- Rotating platform that carries a robot's arm, uprights and cylinders.
- Below: a spindle flange of 210 mm with twelve M12 threads on 186 mm, the first 15° from x, and a 10 mm dowel at (-70, 0). Hoses rise through its 110 mm passage.
- Above, from the axis, x fore and aft:
  - two sills at y ±152.5, each with M10 at x ±82, 12 either side of its centreline, and 8 mm dowels at x ±92
  - four brackets, M10 at x ±181 and ±239, y ±47.5; corners reach (255, 83.5)
  - four posts at (±160, ±160), feet 104 x 68 across the radius, M8 84 apart
  - two oil blocks, M6 at x ±19, y ±61
- A hose clip needs M8 at (30, -187).
- Each cylinder loads its bracket pair with up to 17.6 kN downwards or 12.3 kN upwards, along its rod. The load acts 95 mm above the platform, and the rod's top leans up to 39° toward the axis.
- Paint mist. 50 a year.

A flat disc suits so many feet at one level. The brackets' corners lie 268 mm from the axis, so 540 mm diameter just supports them.

Mild steel plate of 30 mm is plasma-cut, then ground on both faces to 29 mm so that sills and spindle sit true. A cylinder's 17.6 kN acts 105 mm outside the spindle flange and 109.5 mm above the plate's middle. With the rod leaning 39° toward the axis it pushes down and outward, so the moment is 17,600 × (105 × cos 39° + 109.5 × sin 39°) = 2,650,000 N mm. The plate is about 497 mm wide there, but the flange holds only its middle. Over the flange's 210 mm, bending is 2,650,000 / (210 × 29² / 6) = 90 MPa, and mild steel plate of this thickness yields at about 225 MPa. The thickness also leaves blind M10 threads 21 mm deep, closed below against oil and paint.

Twelve M12 screws are countersunk, because hoses and blocks lie over them. The 110 mm passage and the rim have 1 mm chamfers, so hoses and leads don't bend over a sharp edge. One jig places all the holes but the sills' four 8 mm dowel holes. The uprights' alignment depends on those, so they are reamed through sills and plate together, once the uprights stand in line on a mandrel.

CAD program (CadQuery, mm):

```python
"""Turntable."""

import math
import cadquery as cq

PASSAGE = 110
SPINDLE_PCD = 180
TABLE_D = 540
TABLE_T = 29
TABLE_CHAMFER = 1  # on its rim, and on the passage where hoses and leads bend over it
UPRIGHT_Y = 152.5
COLUMN_AT = 160
COLUMN_FOOT = (104, 68, 25)
TRUNNION_X = 210
BRACKET_Y = 30.5
GALLERY_Y = 72
PITCH = {3: 0.5, 4: 0.7, 5: 0.8, 6: 1, 8: 1.25, 10: 1.5, 12: 1.75, 16: 2}
CLEARANCE = {3: 3.4, 4: 4.5, 5: 5.5, 6: 6.6, 8: 9, 10: 11, 12: 13.5}
TAP_DRILL = {d: round((d - p) * 20) / 20 for d, p in PITCH.items()}


def tapped(body, size, points, depth):
    drilled_depth = depth + 2 * PITCH[size]
    return body.pushPoints(points).hole(size, depth).pushPoints(points).hole(TAP_DRILL[size], drilled_depth)


def grid(xs, ys):
    return [(x, y) for x in xs for y in ys]


def both(v):
    return -v, v


BRACKET_SCREW = (29, 17)  # from the trunnion axis, and from the bracket's inner face
COLUMN_SCREW = (COLUMN_FOOT[0] / 2 - 10) / math.sqrt(2)  # along x and y, as the feet stand at 45 degrees
COLUMN_SCREWS = [
    (i * (COLUMN_AT + s), j * (COLUMN_AT - s))
    for i in both(1) for j in both(1) for s in both(COLUMN_SCREW)
]
SILL_SCREWS = grid(both(82), [y + dy for y in both(UPRIGHT_Y) for dy in both(12)])
SILL_DOWELS = grid(both(92), both(UPRIGHT_Y))
DOWEL_DEPTH = 16
BRACKET_SCREWS = grid(
    [x + dx for x in both(TRUNNION_X) for dx in both(BRACKET_SCREW[0])],
    both(BRACKET_Y + BRACKET_SCREW[1]),
)
GALLERY_SCREWS = grid(both(19), both(GALLERY_Y - 11))

table = (
    cq.Workplane("XY")
    .circle(TABLE_D / 2)
    .circle(PASSAGE / 2)
    .extrude(-TABLE_T)
    .edges("%CIRCLE")
    .chamfer(TABLE_CHAMFER)
)

table = (
    table.faces(">Z")
    .workplane(origin=(0, 0, 0))
    .polarArray((SPINDLE_PCD + 6) / 2, 15, 360, 12)
    .cskHole(CLEARANCE[12], 2.24 * 12, 90)
    .pushPoints([(-70, 0)])
    .hole(10)
    .pushPoints(SILL_DOWELS)
    .hole(8, DOWEL_DEPTH + 1)
)

table = tapped(table, 8, [(30, -187)], 14)
table = tapped(table, 8, COLUMN_SCREWS, 18)
table = tapped(table, 10, SILL_SCREWS, 21)
table = tapped(table, 10, BRACKET_SCREWS, 21)
table = tapped(table, 6, GALLERY_SCREWS, 14)

result = table
```
